- Keeps a flat, flexible air bag, 80 mm high, upright against the left side of a benchtop instrument. The bag fills and empties during a run.
- A gloved operator slides the bag in from the front, with about 1 N, and pulls it out the same way. Nothing may cut its film.
- Neighbour: the instrument's side wall, flat steel 1.52 mm thick, from z 19 to z 169.6 above the bench. It has four 6 mm holes, 80 mm apart front to back and 44 mm in height, centred at z 94.5 and 95 mm behind the front bulkhead. Their inner side can be reached before the wall is fitted.
- Room: at most 47 mm out from the wall, as the case is 203 mm wide and 250 mm is allowed.
- Wiped with 70% ethanol.
- 100 a year.

A bag that slides in from the front needs a channel that is open at its ends and holds the film by its upper and lower edges. One strip of 1.52 mm steel, laser-cut and bent four times, gives that. Powder coating protects it from wiping.

- **Height.** The channel is 85 mm high outside and 82 mm inside, so an 80 mm bag has 2 mm of play.
- **Lips.** Each reaches 9.5 mm in from the channel's inner wall. If the bag drops by its full play, the upper lip still covers 7.5 mm of it. That is for a flat bag: filled until it is 15 mm thick, it is about 2 mm less high, and the lip covers about 5.6 mm.
- **Depth.** It stands 18 mm out, which makes the instrument 221 mm wide, and leaves 15 mm inside for the bag.
- **Film.** The outer bends have a 7.5 mm radius and the lips' corners 3 mm, so the bag meets no sharp corner on its way in. The film also slides over the strip's cut edges, at the mouth and along the lips. Left square by the laser, they can cut it, so all of them are deburred and rounded to a 0.5 mm radius before coating.
- **Back.** It has no holes. Studs welded to it enter the wall, so no screw head stands in the bag's way.

The part in CadQuery (millimetres):

```python
"""Holder, lying on its back: z = 0 is the wall's outer face, z points out from the wall and y up.

The origin is the middle of the wall's four holes. The four M4 x 8 weld studs that enter them are not drawn.
"""

import cadquery as cq

SKIN = 1.52
HOLDER_L = 114
HOLDER_H = 85
HOLDER_OUT = 18
HOLDER_LIP = 11
HOLDER_R = 7.5
EDGE_R = 0.5  # on all cut edges, as the bag's film slides over them


def rounded(width, height, top_r, bottom_r):
    """A block as long as the holder, standing on z = 0, with its long edges rounded."""
    return (
        cq.Workplane("XY")
        .box(HOLDER_L, width, height, centered=(True, True, False))
        .edges("|X").edges(">Z").fillet(top_r)
        .edges("|X").edges("<Z").fillet(bottom_r)
    )


lip = HOLDER_H / 2 - HOLDER_LIP

outside = rounded(HOLDER_H, HOLDER_OUT, HOLDER_R, 2 * SKIN)
inside = rounded(HOLDER_H - 2 * SKIN, HOLDER_OUT - 2 * SKIN, HOLDER_R - SKIN, SKIN).translate((0, 0, SKIN))
opening = cq.Workplane("XY", origin=(0, 0, HOLDER_OUT)).box(HOLDER_L, 2 * lip, HOLDER_OUT)

holder = (
    outside.cut(inside)
    .cut(opening)
    .edges("|Z")
    .filter(lambda e: abs(abs(e.Center().y) - lip) < 0.01)
    .fillet(3)
    .edges("|X")
    .filter(lambda e: abs(abs(e.Center().y) - lip) < 0.01)
    .fillet(EDGE_R)  # from the lips it follows the tangent edges round the whole strip
)

result = holder
```
